- Spring between a caliper's slider and beam. It seats the beam on the slider's opposite guide and gives the drag.
- Datum: the beam's upper edge, and the middle of the slider's 54 mm length.
- The slider's rail faces the beam edge 1.0 mm away. The rail is 52 mm long, centred and 4 mm thick, and free at both ends.
- Height between the slider's floor and cover: 3.07 mm.
- A lock screw with a 2 mm flat tip comes through the rail 2.5 mm headward of the middle. It must clamp the spring flat on the beam.
- Two set screws, 20 mm each side of the middle, back the spring where it lies on the beam.
- Wanted: about 15 N on the beam, for a drag of 2 to 8 N over 150 mm of travel. The spring must travel with the slider.
- Oil and some coolant. 50,000 a year.

A leaf fits the 1 mm gap where a coil spring would not. Phosphor bronze slides well on the beam and withstands coolant. The leaf is 0.38 mm thick and 2.7 mm high, so it has 0.37 mm of room under the cover. It is blanked and formed from spring-hard strip.

Its middle lies on the beam over 8 mm, which covers the lock screw's tip. Crests 11.5 mm either side of the middle bear on the rail. From 19 mm outward the feet lie on the beam again, under the set screws.

The ends turn up round the rail with 0.3 mm of play each, so the slider takes the leaf along without fasteners. Inner bend radii are 0.8 mm, about twice the thickness.

The shape is as fitted. The tool bends the crests 0.25 mm higher, for an estimated 15 N, to be tested.

CAD program (CadQuery, mm):

```python
"""Gib. x runs from the slider's middle, y from the beam's middle, so the beam's upper edge lies at y = 8."""

import cadquery as cq

BEAM_W = 16
RAIL_Y, RAIL_L = 9, 52  # upper rail, set back for the gib and its hooks
GIB_T, GIB_W, GIB_R = 0.38, 2.7, 0.8
GIB_FLAT, GIB_CREST, GIB_FOOT, GIB_HOOK_Y = 8, 11.5, 19, 11.5
HOOK_PLAY = 0.3  # room at each end of the rail
EDGE_Y = BEAM_W / 2
HOOK_X = RAIL_L / 2 + HOOK_PLAY + GIB_T / 2
GIB_Y = EDGE_Y + GIB_T / 2
GIB_HALF = [(GIB_FLAT / 2, GIB_Y), (GIB_CREST, RAIL_Y - GIB_T / 2), (GIB_FOOT, GIB_Y), (HOOK_X, GIB_Y), (HOOK_X, GIB_HOOK_Y)]
GIB_PATH = [(-x, y) for x, y in GIB_HALF[::-1]] + GIB_HALF  # middle of the leaf, from hook to hook

leaf = cq.Wire.makePolygon([cq.Vector(x, y, 0) for x, y in GIB_PATH]).fillet(GIB_R + GIB_T / 2)

# the offset rounds the hook ends; cut them off square
hook_ends = cq.Workplane("XY", origin=(0, GIB_HOOK_Y, 0)).box(
    2 * (HOOK_X + GIB_T), GIB_T, GIB_W, centered=(True, False, False)
)

gib = (
    cq.Workplane("XY")
    .newObject([leaf])
    .toPending()
    .offset2D(GIB_T / 2)
    .extrude(GIB_W)
    .cut(hook_ends)
)

result = gib
```
